Spray nozzles hang below a drone's motors, each on a rod. Crops, hands and truck beds knock against them. The rod is needed 12,000 times a year.

Heights count down from the step at the upper end of the socket that holds the rod.
- The socket is silicone, with a bore of 13.5 mm and a depth of 22 mm. It grips when stretched by about half a millimetre, and bends when the rod is hit.
- The nozzle screws in from below with an M12 x 1 spigot, 10 mm long. Its shoulder may lie between 120 and 155 mm.
- A 6 mm hose comes from the side, below the socket, and runs down the inside of the rod into the top of the spigot.
- Pesticide and fertiliser, inside and out.

A hose inside and a thread at the end call for a tube. I take 14 x 1.5 mm in 6061-T6: its outside stretches the socket by 0.5 mm, and its 11 mm bore is already the tapping size for M12 x 1. The end only needs a tap, and 1 mm of wall remains outside the thread. The thread runs 14 mm deep, so the spigot seats on its shoulder first.

The rod is 138 mm long. The hose enters through a 10 mm hole in one wall, centred 35 mm from the top. Its upper edge is 8 mm below the socket, and it is wide enough for the 6 mm hose to come in at a slant.

Sawing, one drilled hole and one tapped end make the part without special tools. It is tumbled, so that the hole's edge doesn't cut the hose, and anodised against the chemicals.

The part in build123d (millimetres):

```python
"""Drop rod. z counts up from its lower end, where the nozzle screws in; its upper end meets the step in the socket."""

from build123d import *

PITCH = {3: 0.5, 4: 0.7, 5: 0.8, 8: 1.25}
ROD_D, ROD_WALL, ROD_LENGTH, ROD_HOLE_D, ROD_HOLE_AT = 14, 1.5, 138, 10, 35
NOZZLE_THREAD, NOZZLE_PITCH, NOZZLE_SPIGOT = 12, 1, 10  # M12 x 1


def hole(at, along, d, depth, **finish):
    """A drilled hole. With tap=, d is the thread's size."""
    return dict(at=Vector(at), along=Vector(along).normalized(), d=d, depth=depth, **finish)


def cut(*tools):
    add(list(tools), mode=Mode.SUBTRACT)


def drill(holes):
    def bit(h, d, depth):
        return Solid.make_cylinder(d / 2, depth + 1, Plane(h["at"] - h["along"], z_dir=h["along"]))
    if holes:
        cut(*(bit(h, h["d"], h.get("tap_depth", h["depth"])) for h in holes))
    if blind := [bit(h, h["d"] - PITCH[h["d"]], h["depth"]) for h in holes if "tap_depth" in h]:
        cut(*blind)


ROD_HOLES = [hole((-ROD_D / 2, 0, ROD_LENGTH - ROD_HOLE_AT), (1, 0, 0), ROD_HOLE_D, ROD_D / 2),
             hole((0, 0, 0), (0, 0, 1), NOZZLE_THREAD, NOZZLE_SPIGOT + 4, tap=NOZZLE_THREAD, pitch=NOZZLE_PITCH)]
d = ROD_D
wall = ROD_WALL
length = ROD_LENGTH
holes = ROD_HOLES

with BuildPart() as part:
    with BuildSketch():
        Circle(d / 2)
        Circle(d / 2 - wall, mode=Mode.SUBTRACT)
    extrude(amount=length)
    drill(holes)

result = part.part
```
